- Closes the top of one pole's arc chute in a 690 V switch, holds the chute down and lets arc gas out upward.
- Datum: X from the pole's middle, Y rearward from the casing's front face, Z up from the seat.
- Seat: a recess 8 deep, X ±43.4, Y 3.6 to 172, open at the rear, its front corners cut off by 16 at 45°. The casing supports the cover only in front of Y 27 and behind Y 158.
- M4 threads in the seat at X ±15, Y 20 and X ±25, Y 165.
- Below: the chute's baffle, top at Z −4, Y 27.5 to 157.5. It has seven slots across, 66 × 6, at Y 38 to 134, pitch 16.
- Hot gas and sparks strike it from below at every opening under load. It must not burn or track.
- 8000 a year.

Arc gas rules out thermoplastics and metal, so this is glass-polyester SMC, compression moulded and parted at the underside. At 8000 a year the tool is justified. Walls lean 1° for release.

The plate is 7.5 thick and lies just below the casing's top. Seven slots, 52 × 5, sit half a pitch behind the baffle's slots. That leaves 2.5 mm of solid overlap at each edge, so nothing flies straight out. Two notches in the sides, 88 long, add outlet area. In all, about 2600 mm² is open, close to the baffle's 2750.

Two cross ribs, 4 deep, stand on the baffle near its ends at Y 31.5 and 153.5. They hold the chute down and keep a 4 mm space in which the gas can turn from one row of slots to the next.

The four screw heads are sunk, with 5 mm of material under them. Strength against the gas blast has to be shown by breaking tests.

CAD program (CadQuery, mm):

```python
"""Chute cover. Its underside is z = 0. The gas leaves upward through the slots and along both sides."""

import cadquery as cq

BOTH = (-1, 1)
CASE_BACK = 172
LID_SEAT, LID_THICK, LID_FRONT, LID_HALF, LID_CORNER = 298, 7.5, 4, 43, 16
LID_SCREWS, LID_GRIP = [(-15, 20), (15, 20), (-25, 165), (25, 165)], 5
VENT_PITCH, VENT_L, VENT_W, SIDE_VENT_Y, SIDE_VENT_L = 16, 52, 5, 84, 88
VENTS = [46 + VENT_PITCH * k for k in range(7)]
CHUTE_FRONT = 27.5
CHUTE_BACK = 157.5
CHUTE_TOP = 291


def downward(z):
    """A workplane that faces down at height z; its local coordinates are (y, x)."""
    return cq.Workplane("YX", origin=(0, 0, z))


lid = (
    cq.Workplane("XY")
    .polyline([
        (LID_HALF - LID_CORNER, LID_FRONT),
        (LID_HALF, LID_FRONT + LID_CORNER),
        (LID_HALF, CASE_BACK),
        (-LID_HALF, CASE_BACK),
        (-LID_HALF, LID_FRONT + LID_CORNER),
        (-LID_HALF + LID_CORNER, LID_FRONT),
    ])
    .close()
    .extrude(LID_THICK, taper=1)
)

# ribs that hold the chute down
ribs = (
    downward(0)
    .pushPoints([(CHUTE_FRONT + 4, 0), (CHUTE_BACK - 4, 0)])
    .rect(5, 70)
    .extrude(LID_SEAT - CHUTE_TOP - 3, taper=1)
)

vent = cq.Sketch().rect(VENT_W, VENT_L).vertices().fillet(2).reset()
vents = (
    downward(LID_THICK)
    .pushPoints([(y, 0) for y in VENTS])
    .placeSketch(vent)
    .extrude(LID_THICK, taper=1)
)

side_vent = cq.Sketch().rect(SIDE_VENT_L, 11).vertices().fillet(2).reset()
side_vents = (
    downward(LID_THICK)
    .pushPoints([(SIDE_VENT_Y, s * LID_HALF) for s in BOTH])
    .placeSketch(side_vent)
    .extrude(LID_THICK, taper=1)
)

screws = [(y, x) for x, y in LID_SCREWS]
heads = downward(LID_THICK).pushPoints(screws).circle(11 / 2).extrude(LID_THICK - LID_GRIP, taper=1)
shanks = downward(LID_GRIP).pushPoints(screws).circle(4.6 / 2).extrude(LID_GRIP, taper=1)

result = lid.union(ribs).cut(vents).cut(side_vents).cut(heads).cut(shanks)
```
